Sheets of this kind, 1.7 million a year, are stacked 50.8 mm long to carry the magnetic field of a servo motor with twelve tooth coils. About the shaft axis, an eight-pole rotor 36.4 mm across runs inside at 5000 rpm, each coil linking 0.40 mWb at 333 Hz; outside is an aluminium housing with a 78 mm bore, heated to 200 °C for assembly, from whose wall a 4 mm pin reaches in to 37.8 mm from the axis at 270°. Each end carries an insulator with three 1.9 mm pegs at radius 36.5, at 0°, 120° and 240°, which may have shrunk a little; a winding needle 1.8 mm thick must enter every slot, and the press gives 45 tonnes.

At 333 Hz eddy currents set the sheet. M270-35A at 0.35 mm has about half the eddy loss of 0.5 mm sheet, so 142 sheets make the stack. The volume calls for a stamping die; 930 mm of cut × 0.35 × 450 MPa is 146 kN, well under 45 tonnes.

- **Teeth:** 5.2 mm wide. 0.40 mWb over 5.2 × 49.7 mm of steel is 1.55 T.
- **Yoke:** at least 3.0 mm behind the slots. It carries 0.58 of a tooth's flux, about 1.5 T.
- **Bore:** 37.2 mm, which leaves 0.4 mm a side round the rotor.
- **Slot mouths:** 2.4 mm, so the needle has 0.3 mm a side.
- **Outside:** 78.14 mm, a shrink fit of 0.14 mm in the housing.
- **Peg slots:** radial, 2 x 2.6 mm. A shrunken insulator still finds its centre and angle in them.
- **Keyway:** 4.1 mm wide, its floor at 37.6 mm, 0.2 mm clear of the pin. Like the peg slots it lies behind a tooth, where the yoke is deepest.

The part in CadQuery (millimetres):

```python
"""Stator lamination."""

import math
import cadquery as cq

STATOR_BORE = 78
SHEET_T = 0.35
TEETH, GAP_BORE = 12, 37.2
SHRINK_FIT = 0.14  # +-0.03, in a housing heated to 200 C; the loosest fit keeps 0.04 when the winding's thermal switches trip, and the thin walls at the housing's corners take a slight set
STATOR_PIN_D = 4
STATOR_PIN_TIP = 37.8
STATOR_KEYWAY_W, STATOR_KEYWAY_FLOOR = STATOR_PIN_D + 0.1, STATOR_PIN_TIP - 0.2
TOOTH_W, TOOTH_FOOT, YOKE_AT, TIP_AT, SLOT_MOUTH, SLOT_R = 5.2, 20.3, 34.8, 19.5, 2.4, 0.5
PEGS = 3
PEG_R = 36.5
PEG_SLOT_W, PEG_SLOT_L = 2, 2.6  # the slots are radial: they centre and clock an insulator, however much it has shrunk


def polar(r, degrees):
    return r * math.cos(math.radians(degrees)), r * math.sin(math.radians(degrees))


def swung(point, degrees):
    return polar(math.hypot(*point[:2]), math.degrees(math.atan2(point[1], point[0])) + degrees)


HALF_PITCH = 180 / TEETH


def slot_outline():
    """One slot about +x, from its mouth round its bottom and back."""
    tooth_side = [swung((u, -TOOTH_W / 2), HALF_PITCH) for u in (TOOTH_FOOT, YOKE_AT)]
    half = [(GAP_BORE / 2 - 1, SLOT_MOUTH / 2), (TIP_AT, SLOT_MOUTH / 2), *tooth_side]
    return half + [(YOKE_AT / math.cos(math.radians(HALF_PITCH)), 0)] + [(x, -y) for x, y in half[::-1]]


def stator_keyway():
    depth = STATOR_BORE / 2 + 1 - STATOR_KEYWAY_FLOOR
    return (
        cq.Workplane("XY")
        .box(STATOR_KEYWAY_W, depth, SHEET_T, centered=(True, False, False))
        .translate((0, -STATOR_BORE / 2 - 1, 0))
        .edges("|Z and >Y")
        .fillet(0.3)
    )


# every corner of the slot beyond the tooth tips is rounded
slot = (
    cq.Workplane("XY")
    .polyline(slot_outline())
    .close()
    .extrude(SHEET_T)
    .edges("|Z")
    .filter(lambda e: e.Center().x > (TIP_AT + TOOTH_FOOT) / 2)
    .fillet(SLOT_R)
)
slots = (
    cq.Workplane("XY")
    .polarArray(0, HALF_PITCH, 360, TEETH)
    .eachpoint(lambda loc: slot.val().moved(loc))
)

sheet = (
    cq.Workplane("XY")
    .circle((STATOR_BORE + SHRINK_FIT) / 2)
    .circle(GAP_BORE / 2)
    .extrude(SHEET_T)
    .cut(slots)
    .polarArray(PEG_R, 0, 360, PEGS)
    .slot2D(PEG_SLOT_L, PEG_SLOT_W)
    .cutThruAll()
    .cut(stator_keyway())
)

result = sheet
```
